- Holds one landing leg under a drone's body.
- Datum: where the leg's axis meets the underside of the bottom plate; X outward, Z up.
- The plate above is 1.5 mm carbon sheet, too thin to take the landing by itself. It has 2.7 mm holes at (-7.6, ±9) and (11.4, ±9).
- Above it, two stiff hinge brackets offer M3 threads at (-1.7, ±40.7) and (12.8, ±55.2).
- The leg is a 16 mm tube with a 14 mm bore, leaning outward by 20 degrees. In each side, facing ±Y, it has a 2.1 mm hole 5.9 mm below its top end. It is changed without glue and must not turn.
- Landing: 37 N up at the skid, 91 mm outboard.
- Keep clear: battery posts inboard of X -19, and a folded arm 6 mm beyond the outer bracket holes.
- Wet grass. 1,000 a year.

The landing puts 37 x 91 = 3.4 N m into this part. On the four near screws, 19 mm between rows, that pulls with 178 N on thin sheet. So a 3 mm foot spreads out to both brackets and shares four of their M3 screws; four M2.5 screws from above hold its middle. The foot ends 3.5 mm from the centres of the outer holes, which leaves 2.5 mm to the folded arm.

Below it a pad carries a barrel leaning 20 degrees, 19 mm outside with a 16.1 mm bore. The tube stops on a shoulder 8.1 mm down the axis and sits 23 mm deep. A slit on the inboard side, closed by two M2.5 screws, clamps it over the lower 15 mm, and an M3 set screw in each side enters the tube's hole with a 2 mm dog point so it cannot turn.

Foot and barrel are one piece of 6061, milled with the barrel on an angle plate, then anodised against wet and against contact with carbon.

The model, in FreeCAD:

```python
"""Leg socket. The foot's top lies on z = 0, against the bottom plate, and the leg's axis passes through the origin."""

import math
import FreeCAD as App
import Part
from FreeCAD import Vector

M3 = 3
M3_CLEAR = 3.2
M25 = 2.5
M25_CLEAR = 2.7
LEAD_IN = 0.3
SEAT_PLAY = 0.1  # of a tube in its open clamp
GEAR_HEIGHT = 260
PIVOT_RADIUS = 110
CHEEK, CHEEK_GAP = 5, 18
BRACKET_SCREW_X, BRACKET_SCREW_Y = (-41, -20.5), (CHEEK_GAP + CHEEK) / 2
EAR_BLEND = 4.5
TRACK, SPLAY = 300, 20
LEG_D = 16
FOAM_D = 18
SKID_Z = FOAM_D / 2
LEG_SPAN = (GEAR_HEIGHT - SKID_Z) / math.cos(math.radians(SPLAY))
LEG_X = TRACK / 2 - LEG_SPAN * math.sin(math.radians(SPLAY))
LEG_SCREW_X, LEG_SCREW_Y = (51, 70), 9  # M2.5 screws from above; X is from the drone's centre
FOOT_T, FOOT_RIM = 3, 3.5  # the socket's foot spans to two hinge brackets and shares their screws, so that the sheet bears no landing
PAD_D, PAD_W, PAD_SHOULDER, MOUNT_UNDER = 20, 24, 6, 9
MOUNT_D, MOUNT_END, MOUNT_SEAT, MOUNT_WAY = 19, 31, 8.1, 14
MOUNT_EAR_W, MOUNT_EAR_REACH, MOUNT_SLIT, MOUNT_SLIT_L = 10, 15.5, 3, 15
MOUNT_PINCH_X, MOUNT_PINCH_Z, MOUNT_KEY_Z = -12.5, (-21, -27.5), -14
SIDES = (-1, 1)
Z = Vector(0, 0, 1)

FOOT_SCREWS = [App.Rotation(Z, 45 * s).multVec(Vector(PIVOT_RADIUS + x, -s * BRACKET_SCREW_Y, 0)) for s in SIDES for x in BRACKET_SCREW_X]


def barrel_sketch(d, width, reach):
    """A slit clamp seen along its tube: the barrel, and the ears below it."""
    r = d / 2
    x = width / 2 + EAR_BLEND
    y = -math.sqrt((r + EAR_BLEND) ** 2 - x ** 2)
    blends, ear_ends, barrel_ends = [], [], []
    for s in SIDES:
        centre = Vector(s * x, y, 0)
        inward = Vector(-s * x, -y, 0).normalize()
        middle = (inward + Vector(-s, 0, 0)).normalize()
        ear_end = Vector(s * width / 2, y, 0)
        barrel_end = centre + inward * EAR_BLEND
        blends.append(Part.Arc(ear_end, centre + middle * EAR_BLEND, barrel_end).toShape())
        ear_ends.append(ear_end)
        barrel_ends.append(barrel_end)
    round_side = Part.Arc(barrel_ends[0], Vector(0, r, 0), barrel_ends[1]).toShape()
    ears = Part.makePolygon([ear_ends[1], Vector(width / 2, -reach, 0), Vector(-width / 2, -reach, 0), ear_ends[0]])
    return Part.Face(Part.Wire([blends[0], round_side, blends[1]] + ears.Edges))


def foot_sketch():
    """The leg socket's foot seen from above, about the leg's axis: it reaches round four screws of the hinge brackets."""
    a, b = FOOT_SCREWS[2:]
    half = [(LEG_SCREW_X[0] - LEG_X, LEG_SCREW_Y), (a.x - LEG_X, a.y), (b.x - LEG_X, b.y)]
    points = [Vector(x, -y, 0) for x, y in half] + [Vector(x, y, 0) for x, y in half[::-1]]
    return Part.Face(Part.makePolygon(points + points[:1])).makeOffset2D(FOOT_RIM)


def pad_sketch(front):
    """The pad under the foot from which the barrel leans out, as far as x = front."""
    r, y = PAD_D / 2, PAD_W / 2
    turn = math.atan2(y, PAD_SHOULDER) + math.acos(r / math.hypot(PAD_SHOULDER, y))
    half = [(r * math.cos(turn), r * math.sin(turn)), (PAD_SHOULDER, y), (front, y)]
    points = [Vector(x, y, 0) for x, y in half] + [Vector(x, -y, 0) for x, y in half[::-1]]
    back = Part.Arc(points[-1], Vector(-r, 0, 0), points[0]).toShape()
    return Part.Face(Part.Wire([back] + Part.makePolygon(points).Edges))


foot, barrel = foot_sketch(), barrel_sketch(MOUNT_D, MOUNT_EAR_W, MOUNT_EAR_REACH)
pad, room = pad_sketch(FOOT_SCREWS[-1].x - LEG_X + FOOT_RIM), pad_sketch(MOUNT_END)
leg = App.Placement(Vector(0, 0, 0), App.Rotation(Vector(0, 1, 0), -SPLAY))

size = 4 * MOUNT_END
above = Part.makeBox(size, size, size, Vector(-size / 2, -size / 2, -MOUNT_UNDER)).transformed(leg.toMatrix())
socket = pad.extrude(Vector(0, 0, -MOUNT_END)).common(above)

barrel_place = leg * App.Placement(Vector(0, 0, -MOUNT_END), App.Rotation(Z, -90))
barrel = barrel.extrude(Vector(0, 0, MOUNT_END - MOUNT_UNDER)).transformed(barrel_place.toMatrix())
socket = socket.fuse(barrel).removeSplitter()
socket = socket.common(room.extrude(Vector(0, 0, -2 * MOUNT_END))).removeSplitter()
socket = socket.fuse(foot.extrude(Vector(0, 0, -FOOT_T))).removeSplitter()

holes = [Part.makeCylinder(M3_CLEAR / 2, FOOT_T, Vector(p.x - LEG_X, p.y, 0), -Z) for p in FOOT_SCREWS]
holes += [Part.makeCylinder(M25 / 2, MOUNT_UNDER, Vector(x - LEG_X, s * LEG_SCREW_Y, 0), -Z) for x in LEG_SCREW_X for s in SIDES]

bore = (LEG_D + SEAT_PLAY) / 2
end = Vector(0, 0, -MOUNT_END)
leg_cuts = [
    Part.makeCylinder(MOUNT_WAY / 2, size, Vector(0, 0, -size / 2)),
    Part.makeCylinder(bore, MOUNT_END - MOUNT_SEAT, end),
    Part.makeCone(bore + LEAD_IN, bore, LEAD_IN, end),
    Part.makeBox(MOUNT_EAR_REACH, MOUNT_SLIT, MOUNT_SLIT_L, Vector(-MOUNT_EAR_REACH, -MOUNT_SLIT / 2, -MOUNT_END)),
    Part.makeCylinder(M3 / 2, 2 * MOUNT_D, Vector(0, -MOUNT_D, MOUNT_KEY_Z), Vector(0, 1, 0)),
]
for side, hole in zip(SIDES, (M25_CLEAR, M25)):
    for z in MOUNT_PINCH_Z:
        leg_cuts.append(Part.makeCylinder(hole / 2, MOUNT_EAR_W / 2, Vector(MOUNT_PINCH_X, side * MOUNT_EAR_W / 2, z), Vector(0, -side, 0)))

for tool in holes + [c.transformed(leg.toMatrix()) for c in leg_cuts]:
    socket = socket.cut(tool)

result = socket.removeSplitter()
Part.show(result)
```
